Seven joints of a small robot are held on both sides of their servo: one side drives, and this part lets the other side turn freely. Heights count from the servo's back face. A pin 4.64 mm across, moulded in PA6-GF30 with the servo's case, rises to 4.4 mm from a boss that is 15 mm across and 0.9 high. An M3 screw in its end, with a head 5.7 mm across and 1.65 high, keeps the part on. The sheet cheek of the moving link lies at 7 mm and is held by four M2 screws on a 14 mm circle. Bent cheeks vary by a few tenths in spacing, and the joint must not bind. The worst side load is about 100 N, from a stalled ankle. The movement is slow and swings to and fro. That makes 7,000 a year.

The part has to turn on the pin and also slide a little, so that a cheek bent slightly wide or narrow doesn't clamp the joint. Its bearing length is 2.7 mm, from 1.3 to 4 mm, in a gap of 3.5 between boss and screw head. That gives 0.4 mm of float each way.

The bore is 4.7 mm, 0.06 over the pin. At 100 N the pressure is 100/(4.64 x 2.7) = 8 MPa, low enough for a slow swinging joint of anodised 6061-T6 on the pin's glass-filled nylon.

All its main faces are round about one axis, so it is turned from bar, with the bore reamed. A hub of 12 mm carries a disc of 19 mm, 2.7 thick, which gives the M2 threads nearly seven turns. A pocket 6.2 mm across sinks the screw head 0.95 below the cheek's face. The disc's rim is chamfered by 0.5 mm.

The model, in build123d:

```python
"""Idler tall."""

from build123d import *

M2 = 2
HORN_D, HORN_DISC, HORN_HUB, HORN_CIRCLE = 19, 2.7, 12, 14
HORN_LEAD_IN = 0.5
TALL = 7
IDLER_BORE, IDLER_FOOT, IDLER_SEAT, IDLER_POCKET = 4.7, 1.3, 4, 6.2  # it floats 0.4 each way on its pin, which is a fork's clearance


def profile(*corners, mode=Mode.ADD):
    """A polygon; a corner's third number is its radius."""
    if sum(a[0] * b[1] - b[0] * a[1] for a, b in zip(corners, corners[1:] + corners[:1])) < 0:
        corners = corners[::-1]
    with BuildSketch(mode=Mode.PRIVATE) as shape:
        Polygon(*[c[:2] for c in corners], align=None)
        for x, y, radius in (c for c in corners if len(c) == 3):
            fillet(shape.vertices().sort_by_distance((x, y, 0))[0], radius)
    add(shape.sketch, mode=mode)


def horn_points(x=0, y=0):
    r = HORN_CIRCLE / 2
    return [(x + r, y), (x, y + r), (x - r, y), (x, y - r)]


def horn_body(reach, foot, bore, seat, pocket_d):
    """Hub, disc, four tapped holes, and a pocket for the head of the centre screw, which sits on the pin; z = 0 is the servo's back face."""
    pocket = [(pocket_d / 2, reach), (pocket_d / 2, seat)] if reach > seat else []
    with BuildSketch(Plane.XZ) as section:
        profile((bore / 2, foot), (HORN_HUB / 2, foot), (HORN_HUB / 2, reach - HORN_DISC), (HORN_D / 2, reach - HORN_DISC),
                (HORN_D / 2, reach - HORN_LEAD_IN), (HORN_D / 2 - HORN_LEAD_IN, reach), *pocket, (bore / 2, seat))
    revolve(section.sketch, Axis.Z)
    with Locations(*[(x, y, reach) for x, y in horn_points()]):
        Hole(M2 / 2, HORN_DISC)


reach = TALL

with BuildPart() as part:
    horn_body(reach, IDLER_FOOT, IDLER_BORE, IDLER_SEAT, IDLER_POCKET)

result = part.part
```
